The cylinder head of an air-cooled diesel is aluminium, too soft for a valve to beat on. This ring takes the inlet valve's blows.

- Its pocket is 38 mm in diameter and 8 mm deep from the head's lower face. The port above is 30 mm.
- The valve's head is 35 mm across, with a 45 degree face that narrows to 30 mm. The wide edge of the seat lies 2 mm above the head's lower face.
- Gas at 70 bar presses the shut valve onto it, and the valve closes 25 times a second.
- The head reaches about 200 °C there, and the ring must not come loose.
- It is fitted from below.
- 3,000 a year.

Cast iron wears well against a steel valve and is easily turned from cast tube. At 70 bar the 35 mm valve pushes with 6.7 kN. Spread over the seat's 255 mm² seen from below, that is 26 MPa, which iron bears easily.

Keeping the ring in place decides its outside. Aluminium grows more than iron, and over 180 degrees a 38 mm pocket opens by about 0.07 mm relative to the ring. The ring is therefore 38.12 mm: 0.12 tight when cold, and still about 0.05 tight when hot.

It is 6 mm high, so on the pocket's floor it ends 2 mm short of the head's face, where the valve needs it. The 45 degree seat runs from 35 to 30 mm, and the bore continues the port at 30. A 0.5 mm chamfer on the upper outside edge leads it into the pocket.

The model, in OpenSCAD:

```openscad
// Inlet seat, the way up it sits in the head. The z axis is the valve's;
// z = 0 is at the height of the crankshaft's axis, and the head's lower face is at HEAD_Z = 198.

$fn = 96;

STROKE = 72;
ROD_CENTRES = 118;
CROWN = 43;
THROW = STROKE / 2;
DECK = THROW + ROD_CENTRES + CROWN;
HEAD_Z = DECK + 1;
VALVE_D = [35, 31];

SEAT_Z = HEAD_Z + 2;
SEAT_H = 6;
SEAT_WALL = 1.5;
SEAT_CHAMFER = 0.5;

module seat_form(d) {
    r = d / 2 + SEAT_WALL + 0.06;
    polygon([
        [d / 2, SEAT_Z],
        [r, SEAT_Z],
        [r, SEAT_Z + SEAT_H - SEAT_CHAMFER],
        [r - SEAT_CHAMFER, SEAT_Z + SEAT_H],
        [d / 2 - 2.5, SEAT_Z + SEAT_H],
        [d / 2 - 2.5, SEAT_Z + 2.5]
    ]);
}

rotate_extrude()
    seat_form(VALVE_D[0]);
```
